- Closes a disposable polypropylene sample tube, by gloved hand, in at most 1.5 turns. It must seal without any added piece.
- Tube's mouth, measured down from its flat rim:
  - rim face from 15.9 to 17.5 mm diameter;
  - lead-in narrowing to 14.9 mm at 1 mm;
  - smooth bore of 14.9 ±0.06 mm at 2.2 mm;
  - outside thread from 1 to 8 mm: 19 mm, pitch 2 mm, three starts, right hand;
  - barrel 16.9 mm across at 9.3 mm;
  - highest volume mark starts at 11.1 mm and must stay visible.
- Room: tubes stand 24 mm apart; 5 mm is free above the rim.
- Loads: 95 kPa from inside, 17 N on the mouth; closing torque up to 0.6 N·m.
- Stored at -80 °C; autoclaved loosened at 121 °C; touches the sample.
- Quantity: 20 million a year.

With no added seal allowed, the cap has to spring against the bore itself. A thin ring under the top does this: 3 mm long, 0.45 mm thick at the root, with a 15.1 mm bead. In the 14.9 mm bore the squeeze is 0.2 mm, or 0.08 to 0.32 mm with ±0.06 mm on each part. Polypropylene matches the tube, so both shrink alike at -80 °C.

The ceiling lands on the rim as stop and second seal. The skirt ends 9.3 mm below it, clear of the top mark.

A 22.2 mm outside leaves 1.8 mm between upright neighbours and about 1 mm of skirt behind the grip flutes. These leave 48 ribs for gloved fingers, drafted along the mould's pull.

It is injection moulded on a core that unscrews, so 24 notches inside the lower edge keep the cap from turning with it. The gate's dimple is in the top, away from the seal.

The part in FreeCAD (millimetres):

```python
"""Cap, top up, from its lower edge at z = 0; the tube's rim seats at z = 9.3.

TUBE_L, NECK_Z, THREAD_TOP and THREAD_Z are heights above the tube's tip.
"""

import FreeCAD as App
import Part
from FreeCAD import Vector
from math import radians, tan

TUBE_L = 119.3  # to the rim inside the cap
MOUTH_D = 14.9
LEAD_IN_L = 1
DIMPLE_D = 2.4
DIMPLE_H = 0.3
THREAD_D = 19
THREAD_L = 7
LAND = 1  # plain neck above the thread
CAP_D, CAP_H, CAP_DRAFT = 22.2, 10.5, 1
CROWN_R, EDGE_R, BAND_H = 1.5, 0.3, 1.8
RIBS, RIB_H, FLUTE_R = 48, 0.3, 0.5
CAP_TOP, INSIDE_R = 1.2, 0.5  # flat top to write on
SKIRT_D = 19.9  # plain mouth that centres the cap on the neck
NOTCHES, NOTCH_W, NOTCH_DEPTH, NOTCH_H = 24, 1.2, 0.5, 0.6  # in that mouth, for the mould's holding teeth
PLUG_D, PLUG_L, ROOT_R = 14.7, 3, 0.3  # its root clears the mouth, so that it can flex
PLUG_WALL, PLUG_DRAFT = 0.45, 2.5  # a springy lip that thins from its root
BEAD_PRESS = 0.2  # on the diameter; cap and tube are one plastic, so cold takes none of it
NOSE_D, NOSE_L = 14.8, 0.8  # ramp up to the bead's crest
CEILING = CAP_H - CAP_TOP  # the rim seats here: the stop, and a second seal
NECK_Z = TUBE_L - CEILING  # the neck begins at the shut cap's lower edge
THREAD_TOP = TUBE_L - LAND
THREAD_Z = THREAD_TOP - THREAD_L
SKIRT_L = THREAD_Z - NECK_Z
PLUG_Z = CEILING - PLUG_L
BEAD_D, BEAD_Z = MOUTH_D + BEAD_PRESS, PLUG_Z + NOSE_L
PLUG_BORE = PLUG_D - 2 * PLUG_WALL
NOSE_BORE = PLUG_BORE + 2 * PLUG_L * tan(radians(PLUG_DRAFT))


def corner(shape, r, z):
    """The round edge through the half section's corner at (r, z)."""
    point = Vector(r, 0, z)
    return [e for e in shape.Edges if all(v.Point.isEqual(point, 1e-4) for v in e.Vertexes)]


def make_dimple():
    """The hollow round a gate, below a face at z = 0."""
    return Part.makeCone(DIMPLE_D / 2 - DIMPLE_H, DIMPLE_D / 2, DIMPLE_H, Vector(0, 0, -DIMPLE_H))


crown = CAP_D / 2 - CAP_H * tan(radians(CAP_DRAFT))
plug_in, dimple = PLUG_BORE / 2, make_dimple()
half = [
    # Top and threaded skirt
    (THREAD_D / 2, CEILING), (THREAD_D / 2, SKIRT_L), (SKIRT_D / 2, NOTCH_H), (SKIRT_D / 2, 0),
    (CAP_D / 2, 0), (crown, CAP_H), (0, CAP_H), (0, CEILING),
    # Plug: its nose leads it into the tube's mouth, where its bead is squeezed and seals
    (plug_in, CEILING), (NOSE_BORE / 2, PLUG_Z), (NOSE_D / 2, PLUG_Z), (BEAD_D / 2, BEAD_Z),
    (PLUG_D / 2, CEILING - LEAD_IN_L), (PLUG_D / 2, CEILING),
]
outline = Part.makePolygon([Vector(r, 0, z) for r, z in half + half[:1]])
cap = Part.Face(outline).revolve(Vector(0, 0, 0), Vector(0, 0, 1), 360)
cap = cap.makeFillet(CROWN_R, corner(cap, crown, CAP_H))
cap = cap.makeFillet(EDGE_R, corner(cap, CAP_D / 2, 0))
cap = cap.makeFillet(INSIDE_R, corner(cap, THREAD_D / 2, CEILING))
cap = cap.makeFillet(ROOT_R, corner(cap, plug_in, CEILING) + corner(cap, PLUG_D / 2, CEILING))
cap = cap.cut(dimple.translated(Vector(0, 0, CAP_H)))

# Notches inside the lower edge
notch = Part.makeBox(2 * NOTCH_DEPTH, NOTCH_W, NOTCH_H, Vector(SKIRT_D / 2 - NOTCH_DEPTH, -NOTCH_W / 2, 0))
notch = notch.makeFillet(NOTCH_DEPTH / 2, [e for e in notch.Edges if e.BoundBox.ZLength > NOTCH_H / 2])
cap = cap.cut([notch.rotated(Vector(0, 0, 0), Vector(0, 0, 1), i * 360 / NOTCHES) for i in range(NOTCHES)])

# Grip: drafted flutes above the plain band leave the ribs
flute = Part.makeCone(FLUTE_R, 1.1 * FLUTE_R, CAP_H, Vector(0, 0, BAND_H))
flute = flute.rotated(Vector(0, 0, 0), Vector(0, 1, 0), -CAP_DRAFT)
flute = flute.translated(Vector(CAP_D / 2 - RIB_H + FLUTE_R, 0, 0))
cap = cap.cut([flute.rotated(Vector(0, 0, 0), Vector(0, 0, 1), i * 360 / RIBS) for i in range(RIBS)])

result = cap
Part.show(result)
```
